This piece leads steam and water from a kettle's round belly to its outlet. The belly is a sphere of 95 mm outside radius; the spout's axis rises at 39°, passes 20 mm below the sphere's centre, and ends 137 mm from that centre, measured along the axis. It is welded over a 28 mm port and then enamelled white at about 830 °C with the belly. Afterwards a bright ring, 33 mm across, has to be locked to its outlet mechanically, leaving at least 23 mm of bore. A hinge bracket 10 mm wide is welded on top near the outlet and brings a torque of up to 65 N·mm. Yearly need: 30,000.

Enamel shows every seam, so I draw the spout from a disc and don't roll it from strip. The steel is DC04EK, 1 mm thick, which welds to the belly and takes the same firing.

Three draws make a cup 31 mm across outside. Its 29 mm bore covers the whole port. The cup's bottom is punched out to 25 mm, and what remains is an in-turned lip. The ring can be clinched behind that lip from inside the bore, so no groove or thread is needed under the enamel. The lip's outer corner has a 2 mm radius, which holds its coat better than a sharp edge.

The root is trimmed to the 95 mm sphere. The tube is therefore about 42 mm long on top and 49 mm below, and meets the belly closely all round for the weld.

The model, in CadQuery:

```python
"""Spout. The origin is the middle of its outlet; z runs out along the tube's axis, and x points to its top side."""

import cadquery as cq

spout_t = 1
belly_r = 95
spout_r = 15.5
spout_reach = 137
spout_drop = 20
lip_r, lip_bore_r = 2, 12.5  # the lip is turned in, and the ring is clinched round it from inside

bend_r = lip_r - spout_t  # inside the bend of the lip

spout = (
    cq.Workplane("XZ")
    .moveTo(lip_bore_r, 0)
    .lineTo(spout_r - lip_r, 0)
    .tangentArcPoint((lip_r, -lip_r))
    .lineTo(spout_r, -belly_r)
    .lineTo(spout_r - spout_t, -belly_r)
    .lineTo(spout_r - spout_t, -lip_r)
    .tangentArcPoint((-bend_r, bend_r))
    .lineTo(lip_bore_r, -spout_t)
    .close()
    .revolve(360, (0, 0), (0, 1))
)

belly = cq.Workplane("XY").sphere(belly_r).translate((spout_drop, 0, -spout_reach))

result = spout.cut(belly)
```
